- Foot of a screw-driven prosthetic knee: it holds screw bearing, motor, guides and side frames, and stands on a tube clamp.
- Datum: screw axis at the underside; x toward the heel, z up.
- Thrust bearing, 22 × 11 mm, from z = 3 to 14. Its retainer has M3 screws at (±10.25, ±10.25).
- Guide shafts, 10 mm, at (0, ±21), from z = 4 up.
- Spring cage: slides down the guides to z = 17.5, partly between the ears that carry the frames; its rear corners, of 6 mm radius about (15, ±15), must pass them.
- Motor, 30 mm wide, shaft down, at x = 36; face at z = 4, 16 mm pilot, M3 screws at y = ±12. It must shift 1 mm each way to tension a belt.
- Frames: inner faces at y = ±29; at x = 30, 8 mm dowels at z = 21.5 and 53.5, M5 screws at z = 31.5 and 43.5.
- Clamp below: M5 screws at (10, ±24) and (30, ±21.5), 5 mm dowels at (20, ±24).
- Loads: 3.2 kN along the screw, either way; 100 Nm and 1000 N from frames to clamp.
- 100 a year.

Everything in the knee drive is located from this piece, so it is milled from one block of 7075-T6, with bearing seat and guide bores cut in the same set-up.

A 14 mm plate takes the bearing in an 11 mm deep seat; the remaining 3 mm lip, open to 18 mm, bears the downward thrust. The guide bores are blind, 10 mm deep, and grip the shafts.

Two ears rise to z = 61 for the frames. The frames also return the screw's 3.2 kN, which acts 30 mm ahead of the dowels and can add 3.2 × 30 = 96 Nm to the 100 Nm. The dowels are 32 mm apart, so half of 196 Nm gives 98 / 0.032 = 3.1 kN on each, and the screws only clamp. Each ear is 11 mm thick and about 23 mm long, so this moment gives roughly 100 MPa at the root, a fifth of the alloy's yield strength, and the root has a 2 mm radius. The ears stand 36 mm apart, so the 30 mm motor passes between them. They begin at x = 19, while the spring cage's corners reach x = 21, so a square ear would strike the cage. Each ear's inner front corner is therefore rounded to 4 mm about (23, ±22). That is 10.6 mm from the centre of the cage's 6 mm corner, which leaves 0.6 mm between them.

The motor sits on a 4 mm web. Its well, pilot hole and screw holes are all slots with 2 mm of travel, which tensions the belt without an idler.

The model, in build123d:

```python
"""Lower base. The frames stand on its two ears, whose roots are rounded."""

import math
from build123d import *

Y = Vector(0, 1, 0)
Z = Vector(0, 0, 1)
SIDES = (-1, 1)
PITCH = {2.5: 0.45, 3: 0.5, 4: 0.7, 5: 0.8, 6: 1.0, 8: 1.25, 18: 1.0}
CLEAR = {2.5: 2.9, 3: 3.4, 4: 4.5, 5: 5.5, 6: 6.6, 8: 9.0}
LEAD_IN = 0.4
PRESS = 0.03
SLIP = 0.02
MOTOR_D = 30
PILOT_D = 16
MOTOR_SCREWS = 12
THRUST_D, THRUST_L, SHOULDER_D = 22, 11, 18
RETAINER_R = 18
RETAINER_SCREWS = [(a * 10.25, b * 10.25) for a in SIDES for b in SIDES]
PIN_D = 8
DOWEL_D = 5
MOTOR_WELL = MOTOR_D + 0.4
FRAME_Y = 29
GUIDE_D = 10
GUIDE_Y = 21
GUIDE_SEAT = 10
BASE_T = 14
MOTOR_WEB = 4
BELT_CENTRES = 36
EAR_FRONT, EAR_IN, EAR_TOP, EAR_ROOT, EAR_X, EAR_Z = 19, 18, 61, 2, 30, 37.5
EAR_DOWELS = (-16, 16)
EAR_SCREWS = (-6, 6)
POST_SCREWS, POST_DOWEL = ((10, 24), (30, 21.5)), (20, 24)


def round_about(*circles):
    """The outline that runs anticlockwise round circles (x, y, radius); a negative radius is an inside corner."""
    touches = []
    for (x0, y0, r0), (x1, y1, r1) in zip(circles, circles[1:] + circles[:1]):
        out = math.atan2(y1 - y0, x1 - x0) - math.acos((r0 - r1) / math.hypot(x1 - x0, y1 - y0))
        touches.append(out)
    edges = []
    for k, (x, y, r) in enumerate(circles):
        start, end = touches[k - 1], touches[k]
        sweep = (end - start) % (2 * math.pi) if r > 0 else -((start - end) % (2 * math.pi))
        arc = [(x + r * math.cos(start + sweep * f), y + r * math.sin(start + sweep * f)) for f in (0, 0.5, 1)]
        x1, y1, r1 = circles[(k + 1) % len(circles)]
        edges += [Edge.make_three_point_arc(*arc), Edge.make_line(arc[2], (x1 + r1 * math.cos(end), y1 + r1 * math.sin(end)))]
    return Face(Wire(edges))


def both_sides(*circles):
    """An outline that is symmetric about its x axis, from the circles of its upper half, listed from +x to -x."""
    return round_about(*circles, *[(x, -y, r) for x, y, r in reversed(circles) if y])


def oblong(x0, x1, y0, y1, r):
    return round_about((x1 - r, y0 + r, r), (x1 - r, y1 - r, r), (x0 + r, y1 - r, r), (x0 + r, y0 + r, r))


def corners(*points):
    return Face(Wire.make_polygon(points))


def upright(face, z0, z1, mode=Mode.ADD):
    """Extrudes a plan from z0 to z1."""
    extrude(Plane.XY.offset(z0) * face, amount=z1 - z0, dir=Z, mode=mode)


def box(x0, x1, y0, y1, z0, z1):
    return Solid.make_box(x1 - x0, abs(y1 - y0), z1 - z0, Plane((x0, min(y0, y1), z0)))


def holes(places, way, *profile):
    """Cuts a round hole of (diameter, depth) steps at each place, going in along way."""
    tool = Solid.revolve(Plane.XZ * corners((0, profile[0][1]), *[(d / 2, z) for d, z in profile]), 360, Axis.Z)
    add([Plane(Vector(place), z_dir=way).location * tool for place in places], mode=Mode.SUBTRACT)


def point_of(d):
    """Length of a 118 degree drill point."""
    return d / 2 * math.tan(math.radians(31))


def drilled(places, way, d, depth):
    holes(places, way, (d, 0), (d, depth), (0, depth))


def tapped(places, way, size, depth):
    """A blind thread, drilled two and a half pitches deeper."""
    core, deep = size - PITCH[size], depth + 2.5 * PITCH[size]
    holes(places, way, (size, 0), (size, depth), (core, depth), (core, deep), (0, deep + point_of(core)))


def reamed(places, way, d, depth, blind=False):
    """A seat with a lead-in; a blind one ends in the flat floor of its pilot hole."""
    end = [(round(d - 0.2, 1), depth), (round(d - 0.2, 1), depth + 0.6), (0, depth + 0.6)] if blind else [(0, depth)]
    holes(places, way, (d + 2 * LEAD_IN, 0), (d, LEAD_IN), (d, depth), *end)


def thrust_seat(top, bottom):
    """The seat of a screw's thrust bearing, and the threads of its retainer."""
    reamed([(0, 0, top)], -Z, THRUST_D, THRUST_L)
    drilled([(0, 0, top)], -Z, SHOULDER_D, top - bottom)
    drilled([(x, y, top) for x, y in RETAINER_SCREWS], -Z, 3, top - bottom)


plan = both_sides((BELT_CENTRES, 0, 18.5), (38, FRAME_Y - 4, 4), (0, FRAME_Y - 8.5, 8.5), (0, 0, RETAINER_R))
with BuildPart() as base:
    add(box(-30, 70, -50, 50, 0, BASE_T))
    for s in SIDES:
        upright(oblong(EAR_FRONT, 60, *sorted((s * EAR_IN, s * 40)), 4), BASE_T, EAR_TOP)
    fillet([e for e in base.edges() if abs(e.center().Z - BASE_T) < 0.01 and 0 < e.center().X < 65 and abs(e.center().Y) < 45], EAR_ROOT)
    upright(plan, 0, EAR_TOP, Mode.INTERSECT)
    for s in SIDES:
        drilled([(EAR_X, s * FRAME_Y, EAR_Z + z) for z in EAR_SCREWS], -s * Y, 5, FRAME_Y - EAR_IN)
        reamed([(EAR_X, s * FRAME_Y, EAR_Z + z) for z in EAR_DOWELS], -s * Y, PIN_D - PRESS, FRAME_Y - EAR_IN)
        reamed([(0, s * GUIDE_Y, BASE_T)], -Z, GUIDE_D - PRESS, GUIDE_SEAT, blind=True)
        tapped([(x, s * y, 0) for x, y in POST_SCREWS], Z, 5, 10.3)
        reamed([(POST_DOWEL[0], s * POST_DOWEL[1], 0)], Z, DOWEL_D + SLIP, 5.5, blind=True)
    thrust_seat(BASE_T, 0)
    # the motor shifts along these slots to tension the belt
    for y, d, z in ((0, MOTOR_WELL, MOTOR_WEB), (0, PILOT_D + 0.4, 0), (-MOTOR_SCREWS, CLEAR[3], 0), (MOTOR_SCREWS, CLEAR[3], 0)):
        upright(round_about((BELT_CENTRES - 1, y, d / 2), (BELT_CENTRES + 1, y, d / 2)), z, BASE_T, Mode.SUBTRACT)

result = base.part
```
